This removable cover closes the front top of a small robot's hull, continues its curved skin, and carries a 100 x 66 x 1.5 mm plate over a satellite aerial. From a datum on the centre line at the rear seam, in the hull's parting plane, the upper shell's opening runs through (±70, 0) and (±111, 38) mm, then straight to the nose 140 mm ahead; the lower shell has M4 threads at (±73, 45) and (±36, 130), two shell screws stand at (±113, 83), and the plate sits 37 mm up, centred at 59, with M4 screws at (±36, 60) and (±36, 81). The front edge spans the upper halves of a 56 x 18 mm window, two of 20 x 14 at ±54 and two 20 mm lamps at ±79; rain must stay out, and 200 are needed a year.

The double-curved skin must pass satellite signals, so it is plastic: glass-filled polyamide, injection moulded, with 3 mm walls.

- **Seam.** The edge stands 0.2 mm inside the shell's opening at the parting. Both are drafted, so the gap widens to 1 mm at the deck and 1.2 mm at the ridges beside it. Its underside leaves 1.3 mm over the shell's ledge, which squeezes a 2 mm foam strip by a third.
- **Front rim.** It stops 1 mm above the parting to leave room for foam. On both sides of the camera window, and outside the lamps, a 1.4 mm lip hangs over the lower shell and covers the joint.
- **Screws.** Four 7.6 mm wells take the heads down to 2.2 mm floors near the parting. M4 x 10 screws then reach the lower shell's threads. They need an O-ring under their heads, since rain gets into the wells and would pass a plain screw into the hull.
- **Aerial plate.** It lies with 0.5 mm of play in a recess 1 mm deep, where the skin is 2 mm thick. Bosses 9 mm across leave 2 mm of wall round each threaded insert's hole.
- **Windows.** Their edges lean 3.5 degrees where the mould's halves shut on each other. The seam's edge and the wells have 0.6 degrees of draft. So have the front lip's faces, up to 5.5 mm high, which would scrape along the mould if they stood upright. Its front and back lean the same way, by 0.06 mm over that height, so the lip stays 1.4 mm thick.

The model, in CadQuery:

```python
"""Nose cover. The nose points to -y, and z = 0 is the parting; the datum at the rear seam is at (0, -117, 0)."""

import math
import cadquery as cq

SIDES = (-1, 1)
CLEAR = {2.2: 2.5, 2.5: 2.9, 3: 3.4, 3.5: 3.9, 4: 4.5, 5: 5.5, 6: 6.6}  # clearance holes
HULL_X, EDGE_R, RIDGE_X, FOOT_X = 146, 4, 113, 85
WALL, DRAFT, TALL = 3, 0.6, 50
LEAN = math.tan(math.radians(DRAFT))
SHUT_OFF = 3.5  # the lean of an opening's edges, where the mould's halves shut on each other
SHUT_LEAN = math.tan(math.radians(SHUT_OFF))
BOSS_R = 1
STEP_R = 0.5
INNER_FOOT_X = FOOT_X + 1
RIM = 1
HEM_T, HEM_PLAY, HEM_TOP, HEM_FOOT = 1.4, 0.4, 3.5, -2  # the front lip, which drops over the lower shell and covers the gasket: thickness, play, and heights of its top and foot
UPPER = (
    ((-255, 0), (-253, 11), (-247, 21), (-236, 30), (-223, 36), (-206, 38), (-142, 38), (-95, 35), (-50, 33), (0, 32), (50, 31), (100, 31), (145, 31), (195, 31), (220, 29), (243, 25), (262, 19), (274, 11), (278, 0)),
    ((-257, 0), (-255, 13), (-247, 26), (-234, 37), (-218, 44), (-198, 47), (-146, 46), (-95, 41), (-50, 44), (0, 47), (50, 44), (100, 41), (145, 44), (190, 47), (218, 43), (241, 32), (260, 21), (272, 11), (276, 0)),
    ((-245, 0), (-243, 12), (-237, 24), (-228, 33), (-215, 39), (-198, 41), (-146, 40), (-95, 37), (-50, 39), (0, 41), (50, 39), (100, 38), (145, 39), (195, 41), (216, 39), (231, 32), (242, 22), (248, 11), (250, 0)),
)
FLANK = ((0, 0), (0.25, 0.08), (0.5, 0.33), (0.75, 0.67), (1, 1))  # share of the width and of the rise, from deck to ridge
SHOULDER = ((0, 0), (1 / 3, 0.17), (2 / 3, 0.5), (1, 1))  # likewise, from ridge to edge
SEAM = ((70, -117), (111, -155), (111, -275))
SEAM_GAP = 0.2
NOSE_PLATE = (100, 66)
NOSE_PLATE_Y = -176
NOSE_PLATE_CLIP = 11
NOSE_PLATE_SEAT = 37
NOSE_SCREWS = [(side * 36, y) for side in SIDES for y in (-177, -198)]
NOSE_BOSS_FOOT = 26.5
CAMERA_WINDOW, IR_WINDOW, IR_X, LAMP_D, LAMP_X = (56, 18), (20, 14), 54, 20, 79
WELL_D, LUG_WELL_D, WELL_WALL, WELL_FLOOR = 7.6, 8.4, 2.3, 2.5
COVER_WELLS = [(side * x, y) for side in SIDES for x, y in ((73, -162), (36, -247))]
LUG_WELL_Y = -200  # the two screws in the seam
STOP_D = {3: 6.4, 4: 9}  # diameter of the aerial plate's bosses, by screw
INSERT_L = {3: 5, 4: 8}
PLATE_TOP = 29.5
LUG_TOP = PLATE_TOP
BEZEL_Y = -237


def outline(corners, radius):
    """A closed wire through corners (x, y), all of them rounded."""
    face = cq.Face.makeFromWires(cq.Wire.makePolygon(corners, close=True))
    return face.fillet2D(radius, face.Vertices()).outerWire()


def drafted(wire, wide, narrow, at=0, by=0):
    """A prism from height wide to height narrow, with the mould's draft; at height `at` it is `by` larger than wire."""
    way = math.copysign(1, narrow - wide)
    ends = [wire.offset2D(by + LEAN * way * (at - z))[0].moved(cq.Location(cq.Vector(0, 0, z))) for z in (wide, narrow)]
    return cq.Workplane(obj=cq.Solid.makeLoft(ends, True))


def pin(x, y, d, narrow, at):
    """A drafted round from height TALL down to height narrow, d across at height `at`."""
    return cq.Solid.makeCone(d / 2 + LEAN * (TALL - at), d / 2 + LEAN * (narrow - at), TALL - narrow, cq.Vector(x, y, TALL), cq.Vector(0, 0, -1))


def between(a, b, share):
    return [(p[0] + (q[0] - p[0]) * share, p[1] + (q[1] - p[1]) * share) for p, q in zip(a, b)]


def hull_section(points, knots, x, depth, lean):
    """The hull's outline at x, depth inside its skin. The curve is level at every crest, dip and flat."""
    steps = [cq.Vector(b[0] - a[0], b[1] - a[1]).normalized() for a, b in zip(points, points[1:])]
    ways = [
        cq.Vector(0.05, 1).normalized(),
        *(cq.Vector(1, 0) if a.y * b.y <= 0 else (a + b).normalized() for a, b in zip(steps, steps[1:])),
        cq.Vector(0.05, -1).normalized(),
    ]
    points = [(y + w.y * depth, max(h - w.x * depth, 0)) for (y, h), w in zip(points, ways)]
    runs = [math.dist(a, b) / (v - u) for a, b, u, v in zip(points, points[1:], knots, knots[1:])]
    rates = [runs[0], *map(min, runs, runs[1:]), runs[-1]]
    spots = [cq.Vector(x - lean * h, y, h) for y, h in points]
    slopes = [cq.Vector(-lean * w.y, w.x, w.y) * r for w, r in zip(ways, rates)]
    return cq.Wire.assembleEdges([cq.Edge.makeSpline(spots, tangents=slopes, parameters=knots, scale=False)])


def hull_body(wall=0):
    """The upper half of the hull as a solid, or the room inside a wall: deck, flanks, shoulders and edges, lofted across."""
    deck, ridge, edge = UPPER
    knots = [sum(map(math.dist, ridge[:k], ridge[1 : k + 1])) for k in range(len(ridge))]
    radius = max(EDGE_R - wall, 1)
    edge_x = HULL_X - wall - radius
    foot_x = INNER_FOOT_X if wall else FOOT_X
    flank = [(between(deck, ridge, rise), max(FOOT_X + (RIDGE_X - FOOT_X) * run, foot_x), wall, 0) for run, rise in FLANK]
    shoulder = [(between(ridge, edge, rise), RIDGE_X + (edge_x - RIDGE_X) * run, wall, LEAN * run) for run, rise in SHOULDER]
    corner = [(edge, edge_x + radius * math.sin(a), wall + radius * (1 - math.cos(a)), LEAN) for a in map(math.radians, (0, 30, 60, 90))]
    lofts = [[hull_section(deck, knots, side * foot_x, wall, 0) for side in SIDES]]
    lofts += [[hull_section(points, knots, side * x, depth, side * lean) for points, x, depth, lean in zone] for zone in (flank, shoulder, corner) for side in SIDES]
    faces = [cq.Workplane(obj=cq.Solid.makeLoft(sections)).faces(">Z").val() for sections in lofts]
    faces += [cq.Face.makeFromWires(sections[-1].close()) for sections in lofts[-2:]]
    rim = [e for face in faces for e in face.Edges() if abs(e.positionAt(0.5).z) < 1e-4]
    faces.append(cq.Face.makeFromWires(cq.Wire.assembleEdges(rim)))
    return cq.Workplane(obj=cq.Solid.makeSolid(cq.Shell.makeShell(faces)).fix())


def window(x, size):
    """An opening that straddles the parting, its ends drafted both ways."""
    w, h = size[0] / 2, size[1] / 2
    end = w - SHUT_LEAN * h
    return (
        cq.Workplane("XZ", origin=(x, BEZEL_Y - 10, 0))
        .polyline([(w, 0), (end, h), (-end, h), (-w, 0), (-end, -h), (end, -h)])
        .close()
        .extrude(16)
        .edges("|Y")
        .edges(">Z or <Z")
        .fillet(3.5)
    )


def nose_notches():
    """Camera window, infrared windows and lamps, side by side. They end outside the wall in a face that leans, so that the cavity shuts on it from above."""
    lamps = [cq.Workplane("XZ", origin=(side * LAMP_X, BEZEL_Y - 10, 0)).circle(LAMP_D / 2).extrude(16) for side in SIDES]
    notches = [window(0, CAMERA_WINDOW), *(window(side * IR_X, IR_WINDOW) for side in SIDES), *lamps]
    end = cq.Plane(origin=(0, BEZEL_Y - 24, 0), xDir=(1, 0, 0), normal=(0, -1, SHUT_LEAN))
    beyond = cq.Workplane(end).rect(400, 400).extrude(50)
    return [notch.cut(beyond) for notch in notches]


def hem(hull):
    """The lip along the nose's rim, but for the gaps at the windows: a slab for the outside, and the ring of it that hangs below the rim. Front and back lean forward to the foot, with the mould's draft."""
    rim = hull.faces("<Z").val()
    box = rim.BoundingBox()

    def stretched(by):
        u, v = 2 * by / box.xlen, 2 * by / box.ylen
        matrix = cq.Matrix([[1 + u, 0, 0, 0], [0, 1 + v, 0, -v * box.center.y], [0, 0, 1, 0], [0, 0, 0, 1]])
        return cq.Face.makeFromWires(rim.outerWire().transformGeometry(matrix))

    def leaning(face, foot, top):
        up = cq.Vector(0, LEAN, 1)
        return cq.Workplane(obj=cq.Solid.extrudeLinear(face.moved(cq.Location(up * foot)), up * (top - foot)))

    plate = leaning(stretched(HEM_PLAY + HEM_T), HEM_FOOT, HEM_TOP)
    inner, outer = IR_X - IR_WINDOW[0] / 2 - 1, LAMP_X + LAMP_D / 2 + 1
    windows = [(0, CAMERA_WINDOW[0] + 2), *((side * (inner + outer) / 2, outer - inner) for side in SIDES)]
    # The gaps widen upwards, which gives the lip's ends their draft
    low, high = HEM_FOOT - 1, HEM_TOP + 1
    for x, width in windows:
        gap = (
            cq.Workplane("XY", origin=(x, UPPER[0][0][0], low))
            .rect(width + 2 * LEAN * low, 12)
            .workplane(offset=high - low)
            .rect(width + 2 * LEAN * high, 12)
            .loft(ruled=True)
        )
        plate = plate.cut(gap)
    return plate, plate.cut(leaning(stretched(HEM_PLAY), -TALL, TALL))


def nose_plate_outline():
    w, h, c = NOSE_PLATE[0] / 2, NOSE_PLATE[1] / 2, NOSE_PLATE_CLIP
    quarter = [(w, h - c), (w - c, h)]
    half = quarter + [(-x, y) for x, y in quarter[::-1]]
    return outline([(x, NOSE_PLATE_Y + y) for x, y in half + [(-x, -y) for x, y in half]], 8)


hull = hull_body()
hem_slab, hem_ring = hem(hull)
cover = outline([*SEAM, *((-x, y) for x, y in SEAM[::-1])], 8)
seam = drafted(cover, HEM_FOOT - 1, TALL, -1, -SEAM_GAP)
well_foot = RIM - 0.3
well_seat = well_foot + WELL_FLOOR

# The nose cover's outside
plate_seat = drafted(nose_plate_outline(), TALL, NOSE_PLATE_SEAT, NOSE_PLATE_SEAT, STEP_R).faces("<Z").edges().fillet(STEP_R)
skin = hull.union(hem_slab).intersect(seam).cut(plate_seat)
for x, y in COVER_WELLS:
    skin = skin.cut(cq.Workplane(obj=pin(x, y, WELL_D, well_seat, well_seat)))
skin = skin.cut(cq.Workplane("XY", origin=(0, 0, RIM - 0.5)).pushPoints(COVER_WELLS).circle(CLEAR[4] / 2).extrude(WELL_FLOOR + 1))
for side in SIDES:
    skin = skin.cut(cq.Workplane(obj=pin(side * RIDGE_X, LUG_WELL_Y, LUG_WELL_D + 0.8, LUG_TOP, LUG_TOP)))
skin = skin.cut(cq.Workplane("XY", origin=(0, 0, NOSE_PLATE_SEAT + 1)).pushPoints(NOSE_SCREWS).circle(5 / 2).extrude(-(INSERT_L[4] + 2)))

# The room inside it, less the bosses, with a fillet at their roots. Their edges in the parting stay sharp.
room = hull_body(WALL)
for x, y in COVER_WELLS:
    room = room.cut(cq.Workplane(obj=pin(x, y, WELL_D + 2 * WELL_WALL, -1, well_foot)))
for x, y in NOSE_SCREWS:
    room = room.cut(cq.Workplane(obj=pin(x, y, STOP_D[4], NOSE_BOSS_FOOT, NOSE_BOSS_FOOT)))


def at_root(e):
    """Whether an edge runs round a boss at its root, not at its foot or in the parting."""
    box = e.BoundingBox()
    z = e.positionAt(0.5).z
    round_boss = e.geomType() != "LINE" and max(box.xlen, box.ylen) < 20 and box.xlen > 0.1
    return round_boss and z > 0.01 and abs(z - NOSE_BOSS_FOOT) > 0.01


room = room.edges().filter(at_root).fillet(BOSS_R)
for notch in nose_notches():
    room = room.union(notch)
beyond_rim = cq.Workplane("XY", origin=(0, 0, -TALL)).rect(800, 800).extrude(TALL + RIM)
room = room.union(beyond_rim.cut(hem_ring.intersect(seam)))

result = skin.cut(room)
```
